In a turning wok, 175 in radius with an 80 corner between floor and wall, a stirrer arm carries a floating 5 mm scraper blade along floor and wall through food at up to 260 °C. From the wok's axis and floor, the arm starts at a hub 38 across, and the blade hangs on its leading face on three M4 screws at radius 66, height 20, and radius 155, heights 122 and 210. Three leaf springs push the blade outward from the arm's inner edges, each on two M3 screws 8 apart, at radius 36 on the floor part and heights 92 and 193 on the wall part. The drive gives 21 N m running and 40 N m in a jam, which may all land at the top end. Yearly need: 300.

The arm follows the wok as an L, cut by laser from 16 mm 304 plate. It needs no bend, and its two flat faces give the blade a true seat. The L is 18 deep and stays 14 off floor and wall, so only the blade touches the wok. Its corner is 66 outside and 48 inside, which keeps both the gap and the depth even. The M4 threads go through the plate, and the M3 threads are 6.5 deep in the inner edge.

The jam sets the section. 40 N m at radius 152 is 263 N. At the hub it bends the 18 x 16 section to 46 MPa and, acting 197 higher up, twists it to about 52. Together that is 101 MPa, against a proof stress near 205 cold but only about 120 at 260 °C. Running torque gives 53. So the arm withstands a full jam even in the hot wok, with some 16% of its proof stress in hand; a hot test should confirm it. In 12 mm plate the same jam gives 170 MPa and bends the arm for good, at some 40% over its hot proof stress. The further 4 mm lies on the trailing side, so that the blade and its springs keep their places. There the arm's flat end stands up to 3 off the round hub, and the weld must fill that gap.

The model, in FreeCAD:

```python
"""Scraper arm. x runs out from the wok's axis, and z up from 10 above the wok's floor. The leading face is at y = 0, the wok's axis at y = -6."""

import FreeCAD as App
import Part
from FreeCAD import Vector

PITCH = {3: 0.5, 4: 0.7, 5: 0.8, 6: 1, 8: 1.25, 10: 1.5, 12: 1.75}
WOK_R = 175
WOK_FLOOR = -10
WOK_CORNER = 80
X, Y, Z = Vector(1, 0, 0), Vector(0, 1, 0), Vector(0, 0, 1)


def outline(corners):
    """A face through square corners (x, z) or (x, z, radius)."""
    points = [Vector(c[0], 0, c[1]) for c in corners]
    bends = []
    for i, c in enumerate(corners):
        p = points[i]
        r = c[2] if len(c) > 2 else 0
        back = (points[i - 1] - p).normalize()
        ahead = (points[(i + 1) % len(points)] - p).normalize()
        middle = p + (back + ahead) * (r * (1 - 0.5 ** 0.5))
        bends.append((r, p + back * r, middle, p + ahead * r))
    edges = []
    for i, (r, start, middle, end) in enumerate(bends):
        edges.append(Part.LineSegment(bends[i - 1][3], start).toShape())
        if r:
            edges.append(Part.Arc(start, middle, end).toShape())
    return Part.Face(Part.Wire(edges))


def plate(corners, thickness):
    """Outlines are x and z, and grow toward -y."""
    return outline(corners).extrude(Y * -thickness)


def holes(places, d, depth=8):
    """Plain holes under the heads of screws at these places."""
    return [Part.makeCylinder(d / 2, depth + 1, point - way * depth, way) for point, way in places]


def drilled(places, d, depth):
    """Blind holes that end in the drill's point."""
    tips = [Part.makeCone(0, d / 2, 0.3 * d, point - way * (depth + 0.3 * d), way) for point, way in places]
    return holes(places, d, depth) + tips


def tapped(places, d, depth):
    """Blind threads, drilled three pitches deeper."""
    return drilled(places, d - PITCH[d], depth + 3 * PITCH[d]) + holes(places, d, depth)


STIRRER_HUB = [-2, (38, 44)]
SCRAPER_T = 16  # holds a 40 N m jam at 260 C
SCRAPER_DEPTH = 18
SCRAPER_GAP = 14
SCRAPER_TOP = 232
SCRAPER_R, SCRAPER_Z = WOK_R - SCRAPER_GAP - SCRAPER_DEPTH, WOK_FLOOR + SCRAPER_GAP + SCRAPER_DEPTH  # the arm's inner edges
BLADE_PINS = [(66, SCRAPER_Z - 12), (SCRAPER_R + 12, 112), (SCRAPER_R + 12, 200)]
BLADE_BUSHES = [(Vector(r, 0, z), Y) for r, z in BLADE_PINS]
LEAVES = [(Vector(36, 0, SCRAPER_Z), Z, X)] + [(Vector(SCRAPER_R, 0, z), X * -1, Z) for z in (82, 183)]
SPRING_SCREWS = [(x, -6) for x in (-4, 4)]  # in line with the wok's axis

hub, top = STIRRER_HUB[1][0] / 2, SCRAPER_TOP - 22
edge, foot, corner = SCRAPER_R + SCRAPER_DEPTH, SCRAPER_Z - SCRAPER_DEPTH, WOK_CORNER - SCRAPER_GAP

part = plate([(hub, foot), (edge, foot, corner), (edge, top, 4), (SCRAPER_R, top, 4), (SCRAPER_R, SCRAPER_Z, corner - SCRAPER_DEPTH), (hub, SCRAPER_Z)], SCRAPER_T)
screws = [(point + across * x + Y * y, way) for point, way, across in LEAVES for x, y in SPRING_SCREWS]
for tool in holes(BLADE_BUSHES, 4, SCRAPER_T + 1) + tapped(screws, 3, 6.5):
    part = part.cut(tool)

result = part.removeSplitter()
Part.show(result)
```
